Along each digit of a powered glove, small clips hold an air bellows at a fixed height above the cloth. This part is the foot under one clip.

- Datum: the cloth's face, under the middle of the clip. The bellows' neck is 11.6 mm in diameter, with its axis 10.5 mm up.
- The clip is 8 mm long and 16 mm wide. Its legs end 1.4 mm above the cloth, with inner faces 6.3 mm from the centre. Their hooks reach in to 5.7 mm, with tops 3.8 mm up.
- Clips follow each other at 15 mm. The cloth between them must stretch by about 40% and bend as the finger curls.
- The bent bellows tries to lift the clip off with about 8 N.
- Digits lie about 23 mm apart.
- Indoor use, against a moving hand.
- 780,000 pieces a year.

Stretch decides this part. Anything stiff that is fixed to the cloth over its whole length stops the cloth there, so the seat is attached only across its middle, like a button. Four moulded holes of 1.2 mm, two on each side, take the thread. It lies in a 0.4 mm recess under the clip's leg. The cloth can then slide and stretch beneath both ends of the pad.

The pad is 20 × 9 mm, half a millimetre longer than the clip at each end, and 1.4 mm thick to meet the legs. Neighbouring pads stay 6 mm apart, which leaves room to bend.

A 6.5 mm saddle cradles the neck with a bore of 11.55 mm, a light grip. A 0.6 mm lug on each side holds the clip's hooks against the lift. At this number the part is moulded, in polypropylene. It is hollow under the saddle, with 1.3 mm side walls, and the lugs' undersides need side slides.

CAD program (build123d, mm):

```python
"""Clip seat."""

import math
from build123d import *

UP = (Align.CENTER, Align.CENTER, Align.MIN)
CLIP_LONG = 8
BLOCK_LONG = 16
ANCHOR_FRONT = 9.3
PAD_WIDE, PAD_THICK, PAD_MARGIN, PAD_R = 20, 1.4, 0.5, 1.5  # each clip has a stiff seat of its own, and only the cloth between them bends and stretches
TACK_AT, TACK_D, TACK_PITCH, TACK_RECESS = 8, 1.2, 2.6, 0.4  # a seat is sewn on like a button, through moulded holes on each side
TIP_LIP = 1.2  # this and ANCHOR_FRONT only size the tip seat, at the end of the digit
SADDLE_WIDE, SADDLE_LONG, SADDLE_HIGH, SADDLE_WALL, LUG_AT, LUG = 12.4, 6.5, 7.2, 1.3, 4, 0.5  # snap lugs inside the clip
PLAY = 0.1
DRAFT = 1
AIR_Z = 10.5  # the bellows' axis over the cloth
NECK_D = 11.6
BLOCK_BORE = 11.7
GRIP = 0.05  # saddle and clip close this much on an empty neck


def outline(corners):
    """A face through corners (x, y) or (x, y, radius)."""
    with BuildSketch() as face:
        with BuildLine():
            Polyline([c[:2] for c in corners], close=True)
        make_face()
        for radius in sorted({c[2] for c in corners if len(c) > 2}):
            fillet([v for v in face.vertices() if any(c[2:] == (radius,) and math.dist(c[:2], (v.X, v.Y)) < 0.001 for c in corners)], radius)
    flat = face.face()
    return flat if flat.normal_at().Z > 0 else -flat


def band(x0, x1, y0, y1, radius=None):
    return [(x, y, radius) if radius else (x, y) for x, y in ((x0, y0), (x1, y0), (x1, y1), (x0, y1))]


def centred(wide, long, radius=None):
    return band(-wide / 2, wide / 2, -long / 2, long / 2, radius)


def mirrored(half):
    return half + [(-c[0], *c[1:]) for c in half[::-1]]


SEATS = {  # the length of its saddle and the bore that it cradles, the pad's two ends, and where it is tacked
    "base_seat": (BLOCK_LONG - 2, BLOCK_BORE, (-BLOCK_LONG / 2 - PAD_MARGIN, BLOCK_LONG / 2 + PAD_MARGIN), (-4.5, 4.5)),
    "clip_seat": (SADDLE_LONG, NECK_D - GRIP, (-CLIP_LONG / 2 - PAD_MARGIN, CLIP_LONG / 2 + PAD_MARGIN), (0,)),
    "tip_seat": (SADDLE_LONG + 1, NECK_D - GRIP, (-CLIP_LONG / 2 - PAD_MARGIN, ANCHOR_FRONT + 2 * TIP_LIP), (0, 7)),
}


def saddle(long, bore):
    """Cradles the bellows' neck, and has a lug along each side"""
    side, waist = SADDLE_WIDE / 2, SADDLE_WIDE / 2 - LUG - PLAY
    with BuildPart() as piece:
        with BuildSketch(Plane.XZ):
            add(outline(mirrored([(waist, 0), (waist, LUG_AT), (side, LUG_AT), (side, LUG_AT + 1), (waist, SADDLE_HIGH)])))
            with Locations((0, AIR_Z)):
                Circle(bore / 2, mode=Mode.SUBTRACT)
        extrude(amount=long, both=True)
        extrude(outline(centred(PAD_WIDE, long)), AIR_Z, taper=DRAFT, mode=Mode.INTERSECT)
    return piece.part


def seat_hollows(name):
    """The hollow under a seat's saddle, and the holes that it is sewn through."""
    long, bore, _, tacks = SEATS[name]
    with BuildPart() as room:
        extrude(outline(centred(SADDLE_WIDE - 2 * (LUG + PLAY + SADDLE_WALL), long - 2 * SADDLE_WALL)), AIR_Z - bore / 2 - SADDLE_WALL, taper=DRAFT)
        with Locations(*[(0, y) for y in tacks]):
            with GridLocations(2 * TACK_AT, TACK_PITCH, 2, 2):
                Cylinder(TACK_D / 2, PAD_THICK - TACK_RECESS, align=UP)
    return room.part


name = "clip_seat"

long, bore, ends, tacks = SEATS[name]
with BuildPart() as piece:
    extrude(outline(band(-PAD_WIDE / 2, PAD_WIDE / 2, *ends, PAD_R)), PAD_THICK)
    with BuildSketch(Plane.XY.offset(PAD_THICK)):
        with Locations(*[(0, y) for y in tacks]):
            with GridLocations(PAD_WIDE, 0, 2, 1):
                Rectangle(PAD_WIDE - 2 * (TACK_AT - TACK_D), TACK_PITCH + 2 * TACK_D)
    extrude(amount=-TACK_RECESS, mode=Mode.SUBTRACT)
    add(saddle(long, bore))
    add(seat_hollows(name), mode=Mode.SUBTRACT)

result = piece.part
```
